A robot's hollow sheet-steel column, 388 mm square inside, must stay square while up to 3,150 N m of slewing torque passes through it; this part braces it from within. Two walls are webs of bent channels, with inside bend radii of 10 mm, whose legs form most of the front and back. Another channel, 170 mm wide with 12 mm outer bends, is sunk in the front, its back 80 mm in front of the column's centre. Up to eleven cables pass upwards behind it. On one of the braces a cable clamp with a 110 × 75 mm body sits 50 mm behind the centre, in the middle of a bridge plate, 250 mm from front to back and 130 mm wide, which is welded to the brace. Three go into each column, 180 a year.

A flat plate welded to the walls holds the square's corners at right angles, so I laser-cut it from 6 mm S235. It is 388 mm between the two webs, where it locates. Between the bent legs it is 387 mm, because bends vary and 0.5 mm a side lets it go in.

The notch has the same 0.5 mm on either side of the sunk channel and follows the 12 mm bends, so the seam can run on round them. The outer corners are cut off by 20 mm to clear the walls' bends.

The cable window is 170 × 280 mm with 30 mm corner radii. I keep it 50 mm away from the notch: that web ties the channel to both sides. About 54 mm remain at the other edges. The clamp's bridge spans the window and rests on the plate in front of it and behind it. The clamp's cables pass inside the window, with 75 mm on either side of the bridge to feed others past.

The part in OpenSCAD (millimetres):

```openscad
// Bulkhead.

$fn = 96;

WINDOW_W = 280;  // cable way, as wide as in the flanges at the column's ends
COLUMN_SIDE = 400;
COLUMN_T = 6;
// sunk in the front, for the ball screw
CHANNEL_W = 170;
CHANNEL_DEPTH = 120;
CHANNEL_T = 4;
CHANNEL_BEND = 8;
BULKHEAD_T = 6;
BULKHEAD_PLAY = 0.5;  // to each bent leg of sides and channel
BULKHEAD_WINDOW = [55, 170];  // middle and length of its cable way, which leaves a web behind the channel for the slew's torque

module rounded_rectangle(length, width, r) {
    offset(r = r)
        square([length - 2 * r, width - 2 * r], center = true);
}

module chamfered_rectangle(length, width, c) {
    hull() {
        square([length - 2 * c, width], center = true);
        square([length, width - 2 * c], center = true);
    }
}

module cable_window(middle, length) {
    translate([middle, 0])
        rounded_rectangle(length, WINDOW_W, 30);
}

module bulkhead_blank() {
    inside = COLUMN_SIDE - 2 * COLUMN_T;
    difference() {
        chamfered_rectangle(inside - 2 * BULKHEAD_PLAY, inside, 20);  // clear of the bends
        translate([-COLUMN_SIDE / 2, 0])  // the seam runs on round the channel's bends
            rounded_rectangle(2 * CHANNEL_DEPTH, CHANNEL_W + 2 * BULKHEAD_PLAY, CHANNEL_BEND + CHANNEL_T);
        cable_window(BULKHEAD_WINDOW[0], BULKHEAD_WINDOW[1]);
    }
}

linear_extrude(BULKHEAD_T)
    bulkhead_blank();
```
